A gearmotor turns a bioreactor through a wheel with 90 teeth, module 1, 20°, 10 wide. I need the pinion. The axes are 60 apart. Distances along the motor's shaft are from its mounting face: the wheel's teeth lie between 17 and 27; the shaft is Ø8, ends at 25 and has a flat 3.5 from its axis, from 6 on. A mounting plate fills 0 to 5, and its screw heads rise to 7.2, no nearer to the axis than 13.7. In front there is room up to 40. Peak torque at the pinion is 2.7 N·m, at 45 rpm, in both directions, with many reversals, so keep the play small. Dry bay, light grease. One per machine, 150 a year.

The centre distance fixes the teeth: 2 × 60 − 90 = 30, a pitch circle of 30 mm. The peak tooth force is 2.7 N·m / 15 mm = 180 N. Over the wheel's 10 mm, with a form factor of 0.36, the root sees 180 / (10 × 1 × 0.36) = 50 MPa. C45 takes that unhardened, so the blank is turned, hobbed and blackened.

The teeth are 12 wide, from 16 to 28, and overlap the wheel by 1 on either side, so small errors along the shaft cost no contact. They are thinned by only 0.08 mm, which lets the gears run without binding and keeps reversals tight.

The hub runs from 6 to 16, 1 clear of the plate. At Ø22 it passes the screw heads with 2.7 to spare. An M4 set screw at 11 bears on the shaft's flat, so the torque doesn't rest on friction alone.

The part in FreeCAD (millimetres):

```python
"""Rocker pinion. z runs along the motor's shaft, away from the motor; the motor's mounting face is at z = -95."""

import math
import FreeCAD as App
import Part
from FreeCAD import Vector

MOTOR_SHAFT = 8
MODULE = 1
PINION_TEETH = 30
BACKLASH = 0.08
PINION_Z = (-79, -67)
PINION_GRUB_Z = -84
PLATE_Z = (-95, -90)


def rod(d, start, end):
    """Cylinder along z."""
    return Part.makeCylinder(d / 2, end - start, Vector(0, 0, start))


def gear_outline(teeth, z):
    """Involute spur teeth of 20 degrees; the first is centred on +x."""
    pitch, angle = MODULE * teeth / 2, math.radians(20)
    base, tip, root = pitch * math.cos(angle), pitch + MODULE, pitch - 1.25 * MODULE

    def involute(a):
        return math.tan(a) - a

    def half(r):
        return (math.pi * MODULE / 2 - BACKLASH) / (2 * pitch) + involute(angle) - involute(math.acos(min(base / r, 1)))

    def point(r, k, side):
        a = 2 * math.pi * k / teeth + side * half(r)
        return Vector(r * math.cos(a), r * math.sin(a), z)

    edges = []
    for k in range(teeth):
        edges += [Part.Arc(point(root, k, -1), point(pitch, k, -1), point(tip, k, -1)).toShape(),
                  Part.LineSegment(point(tip, k, -1), point(tip, k, 1)).toShape(),
                  Part.Arc(point(tip, k, 1), point(pitch, k, 1), point(root, k, 1)).toShape(),
                  Part.LineSegment(point(root, k, 1), point(root, k + 1, -1)).toShape()]
    return Part.Face(Part.Wire(edges))


pinion = gear_outline(PINION_TEETH, PINION_Z[0]).extrude(Vector(0, 0, PINION_Z[1] - PINION_Z[0]))
hub = rod(22, PLATE_Z[1] + 1, PINION_Z[0])
part = pinion.fuse(hub).removeSplitter()
part = part.cut(rod(MOTOR_SHAFT, PLATE_Z[1], PINION_Z[1] + 1))
part = part.cut(Part.makeCylinder(4 / 2, 12, Vector(0, 0, PINION_GRUB_Z), Vector(0, 1, 0)))

result = part
Part.show(result)
```
